The end of a helicopter's tail boom needs a fitting that carries the tail rotor's two side plates and the pivot of its pitch lever. 100 a year, outdoors.

Axes: y aft of the mast, x to the left, z up from the boom's axis.

- Boom: aluminium tube 55 outside, 53 inside, ending at y 1384. A 3.1 mm hole in its underside at y 1374 is for a locating screw.
- Side plates: inner faces at x ±12, front edges at y 1392.2, M3 screws at y 1400, z ±8.5.
- Lever: turns on an upright 4 mm pin at x -23, y 1401, and straddles its support with a 9 mm gap.
- Drive belt, 9 mm wide: passes along the axis, its two runs within z ±11.
- Pushrod, 6 mm: passes at x 8, z -18.

The belt pulls the fitting toward the boom with about 100 N. The rotor pushes sideways with up to 27 N. Plates and pivot must stay in line with the boom.

Everything at the tail takes its line from this piece, so I turn spigot and shoulder in one setting from 6061-T6 and then mill the rear.

A spigot 52.9 mm across and 20 long is bonded into the boom. The 61 mm shoulder behind it rests on the tube's end, so the belt's pull presses the joint together. An M3 thread in the spigot takes the locating screw. The 48 mm bore leaves a light wall, and a 4 mm web closes the rear.

From the 69 mm blank behind the web only three lugs remain. Two carry the side plates: a slot of 13 x 28 mm for the belt separates them, and each is 5.5 mm thick with two M3 threads. The slot clears the belt by 2 mm on each side.

The third lug is 8.9 mm high, to fit the lever's 9 mm gap, and has a 4.05 mm bore for its pin. An 8 mm hole in the web passes the pushrod.

The model, in FreeCAD:

```python
"""Tail ring."""

import FreeCAD as App
import Part
from FreeCAD import Vector

X, Y, Z = Vector(1, 0, 0), Vector(0, 1, 0), Vector(0, 0, 1)
SIDES = (1, -1)  # left, right
BOOM_Z, BOOM_D, BOOM_WALL, BOOM_Y = 440, 55, 1, (128, 1384)
TAIL_X = -43.5
TAIL_RING_D, TAIL_BLANK_D, TAIL_RING_Y, TAIL_SPIGOT, TAIL_LUG_Y, TAIL_PLATE_X, TAIL_SCREWS = 61, 69, BOOM_Y[1] + 8, 20, 1405, 12, [(1400, BOOM_Z + s * 8.5) for s in SIDES]
TAIL_KEY_Y = BOOM_Y[1] - TAIL_SPIGOT / 2
TAIL_LINK_L = 12
SPIDER_X = TAIL_X + TAIL_LINK_L
CRANK_X = SPIDER_X + 8.5
CRANK_Y = 1401
CRANK_Z = BOOM_Z - 18
CRANK_BALL_AT = (8.2, 1406)
CRANK_GAP = 9
CRANK_PIVOT = 4
PUSHROD_WAY_D = 8


def holes(shape, points, way, d, depth):
    return shape.cut([Part.makeCylinder(d / 2, depth, Vector(*p), way) for p in points])


def stepped(steps, edge=0.3):
    """The (r, y) line along steps of (diameter, from, to), with its free edges broken."""
    line = []
    for k, (d, a, b) in enumerate(steps):
        for y, other, inward in ((a, k - 1, 1), (b, k + 1, -1)):
            drop = (d - steps[other][0]) / 2 if 0 <= other < len(steps) else 1
            c = min(edge, drop / 2)
            line += [(d / 2 - c, y), (d / 2, y + inward * c)][::inward] if drop > 0 else [(d / 2, y)]
    return line


def turned(outside):
    """The half section of a turned piece."""
    line = stepped(outside) + [(0, outside[-1][2]), (0, outside[0][1])]
    points = [Vector(r, y, 0) for r, y in line]
    return Part.Face(Part.makePolygon(points + points[:1]))


BOOM_ID = BOOM_D - 2 * BOOM_WALL
TAIL_RING = [(BOOM_ID - 0.1, BOOM_Y[1] - TAIL_SPIGOT, BOOM_Y[1]), (TAIL_RING_D, BOOM_Y[1], TAIL_RING_Y), (TAIL_BLANK_D, TAIL_RING_Y, TAIL_LUG_Y)]
TAIL_RING_BORE, TAIL_SLOT, TAIL_LUG_H = [(BOOM_ID - 5, BOOM_Y[1] - TAIL_SPIGOT, TAIL_RING_Y - 4)], (13, 28, 4.5), 24
CRANK_LUG = (8, CRANK_GAP - 0.1)

blank = turned(TAIL_RING).revolve(Vector(0, 0, 0), -Y, 360)
blank = holes(blank, [(0, TAIL_RING_BORE[0][1], 0)], Y, TAIL_RING_BORE[0][0], TAIL_RING_BORE[0][2] - TAIL_RING_BORE[0][1])

# all but three lugs is milled away
plates = Part.makeBox(2 * TAIL_PLATE_X, 20, TAIL_LUG_H, Vector(-TAIL_PLATE_X, TAIL_RING_Y, -TAIL_LUG_H / 2))
crank_lug = Part.makeBox(CRANK_LUG[0], 20, CRANK_LUG[1], Vector(CRANK_X - CRANK_LUG[0] / 2, TAIL_RING_Y, -CRANK_LUG[1] / 2))
waste = Part.makeCylinder(TAIL_BLANK_D, 20, Vector(0, TAIL_RING_Y, 0), Y).cut([plates, crank_lug])
ring = blank.cut(waste)

# way for the belt
slot = Part.makeBox(TAIL_SLOT[0], 25, TAIL_SLOT[1], Vector(-TAIL_SLOT[0] / 2, TAIL_RING_Y - 4, -TAIL_SLOT[1] / 2))
slot = slot.makeFillet(TAIL_SLOT[2], [e for e in slot.Edges if abs(e.Length - 25) < 1e-6])
ring = ring.cut(slot)

ring = holes(ring, [(round(CRANK_BALL_AT[0]), TAIL_RING_Y, CRANK_Z - BOOM_Z)], -Y, PUSHROD_WAY_D, 4)
ring = holes(ring, [(-TAIL_PLATE_X, y, z - BOOM_Z) for y, z in TAIL_SCREWS], X, 3, 2 * TAIL_PLATE_X)
ring = holes(ring, [(0, TAIL_KEY_Y, -BOOM_D / 2)], Z, 3, 5)
ring = holes(ring, [(CRANK_X, CRANK_Y, -CRANK_GAP / 2)], Z, CRANK_PIVOT + 0.05, CRANK_GAP)

result = ring.removeSplitter()
Part.show(result)
```
